Requirements for the back cover of a tilting camera housing, 200,000 a year. Distances are in mm from the pivot axis, with the lens looking ahead.
- It closes an ABS front half whose rim lies 2 behind the axis: 17.6 square outside, corners cut by 3.2, wall 1.05.
- On the left, a ø7.4 disc of the front half's wall, centred on the axis, hangs past that rim. A friction washer rubs on it, so nothing may stand proud there.
- The camera's ribbon, with a tail 6.5 wide, must be threaded out through the back, 3.7 above the axis.
- The housing turns through more than 180°. A fixed plate behind it allows 11 from the axis.
- The cover carries only its own weight and light knocks, and is not opened again.

A shallow box is enough: 5.4 mm deep, with 1.05 mm walls that continue the front half's outline. Its back edges slope in, so its farthest corner passes about 10.5 mm from the axis and clears the plate.

Two tongues, 6 mm wide and 1.05 mm thick, stand 1.5 mm above the rim and enter the front half with 0.1 mm of play at top and bottom. They locate the cover up and down while cement sets, but not sideways: it can slide 2.2 mm either way, and so set that far proud of the disc. The halves must therefore be cemented in a nest whose flat stop on the left has a hole for the front half's ø3 pivot pin, and holds the cover's wall flush with the disc's face. ABS suits cementing, since it bonds well with solvent cement, and a permanent joint needs no room for screws.

The left wall is cut away round the hanging disc with 0.1 mm to spare, and the cover, once cemented flush in its nest, does not stand proud of the disc's face, which leaves the washer a clear seat. The ribbon leaves by a slot of 8 × 1.6 mm. Injection moulding forms it all in a straight pull, parted at the rim.

The model, in CadQuery:

```python
"""Head rear. The pivot axis is the x axis, with the left at +x; the lens looks along +z, and +y is up when it looks ahead."""

import math
import cadquery as cq

CASE_WALL = 1.05
BORE_DRAFT = 0.52
HEAD_HALF = 8.8
HEAD_BEVEL = 3.2
HEAD_SEAM = -2
HEAD_BACK = -7.4
RIBBON_SLOT = (8, 1.6)
RIBBON_UP = 3.7
CLUTCH_OD = 6.8


def tan(angle):
    return math.tan(math.radians(angle))


def both_sides(points):
    """A closed outline from its +x half."""
    return [*points, *[(-x, y) for x, y in reversed(points)]]


def between(lower, z0, upper, z1):
    """A ruled solid from one polygon at z0 to another at z1."""
    return (
        cq.Workplane("XY", origin=(0, 0, z0))
        .polyline(lower).close()
        .workplane(offset=z1 - z0)
        .polyline(upper).close()
        .loft(ruled=True)
    )


def block(x0, x1, y0, y1, root, end, draft=0.0):
    """A rib or pocket of these sizes at its free end, growing by the draft toward its root."""
    width, height = abs(x1 - x0), abs(y1 - y0)
    g = abs(end - root) * tan(draft)
    return (
        cq.Workplane("XY", origin=((x0 + x1) / 2, (y0 + y1) / 2, root))
        .rect(width + 2 * g, height + 2 * g)
        .workplane(offset=end - root)
        .rect(width, height)
        .loft(ruled=True)
    )


def octagon(inset, short=0.0):
    half, flat = HEAD_HALF - inset, HEAD_HALF - HEAD_BEVEL - inset * tan(22.5)
    return both_sides([(flat, short - half), (half, short - flat), (half, flat - short), (flat, half - short)])


def clutch_seat(play):
    """The left wall of the front half runs on past the seam, so that the clutch washer bears on one unbroken face."""
    return (
        cq.Workplane("YZ", origin=(HEAD_HALF - CASE_WALL - 2 * play, 0, 0))
        .circle((CLUTCH_OD + 0.6 + 2 * play) / 2)
        .extrude(CASE_WALL + 3 * play)
    )


def head_rear_body(inset=0.0):
    knee = HEAD_BACK + 1.6 + inset * 0.4
    body = between(octagon(inset), HEAD_SEAM, octagon(inset + 0.06), knee)
    return body.union(between(octagon(inset + 0.06), knee, octagon(inset + 0.8, 1 - inset * 0.4), HEAD_BACK + inset))


head = head_rear_body().cut(head_rear_body(CASE_WALL))
for s in (1, -1):  # tongues that locate it up and down in the front half
    head = head.union(block(-3, 3, s * (HEAD_HALF - CASE_WALL - 0.1), s * (HEAD_HALF - 2 * CASE_WALL - 0.1), HEAD_BACK + 0.6, HEAD_SEAM + 1.5, BORE_DRAFT))
    head = head.union(block(-3, 3, s * (HEAD_HALF - CASE_WALL + 0.1), s * (HEAD_HALF - CASE_WALL - 0.5), HEAD_BACK + 1.9, HEAD_SEAM))
head = head.cut(block(-RIBBON_SLOT[0] / 2, RIBBON_SLOT[0] / 2, RIBBON_UP - RIBBON_SLOT[1] / 2, RIBBON_UP + RIBBON_SLOT[1] / 2, HEAD_BACK - 1, HEAD_SEAM))
head = head.cut(clutch_seat(0.1))

result = head
```
